We need a plate to close each end of a lamp's hub, a mild steel tube with a 34 mm bore. It sits inside the bore, flush with the tube's end, and is fixed there for good. The bore can vary by 0.2 mm.

A 10.3 mm threaded pipe passes through its centre. On the top plate stands a turned neck, 24 mm across at its base. Under the bottom plate sits a toothed washer, 17 mm across, with a nut. Tightening the pipe squeezes both plates towards each other, and a 156 N pull on the cord also lands on the upper one. Two go in each lamp, so 20,000 a year. Dry rooms.

A flat round with one hole, at 20,000 a year, is a job for a blanking die. I use 3 mm DC01 sheet, which blanks cleanly and welds to the tube.

The outside is 33.6 mm, 0.4 mm under the bore, so the plate still drops in when the bore comes out 0.2 mm small. The weld closes the gap and is dressed flush. The hole is 11 mm, which gives the pipe 0.35 mm all round and still leaves the 17 mm washer a 3 mm wide ring to bite on.

The cord's pull doesn't set the thickness. It comes down through the neck's 24 mm base and bends the plate. If the plate merely rested on its 33.6 mm edge, the moment across its middle would be 156 / 2 × (33.6 − 24) / π = 238 N·mm. The section there, less the hole, is (33.6 − 11) × 3² / 6 = 33.9 mm³, so the stress is 7 MPa, and DC01 yields at 140 MPa or more. Tightening loads the plates harder: under the 17 mm washer, the same sum reaches 140 MPa at a clamp of 1.8 kN, which is about 3.7 Nm on the nut. So the nut gets 3 Nm at most. At 3 mm there is a solid edge to weld.

The part in FreeCAD (millimetres):

```python
"""Hub plate."""

import FreeCAD as App
import Part
from FreeCAD import Vector

HUB_D = 48
HUB_WALL, PLATE_T, PLATE_HOLE = 7, 3, 11
WELD_GAP = 0.4
d = HUB_D - 2 * HUB_WALL - WELD_GAP
hole = PLATE_HOLE
height = PLATE_T

plate = Part.makeCylinder(d / 2, height)
result = plate.cut(Part.makeCylinder(hole / 2, height))
Part.show(result)
```
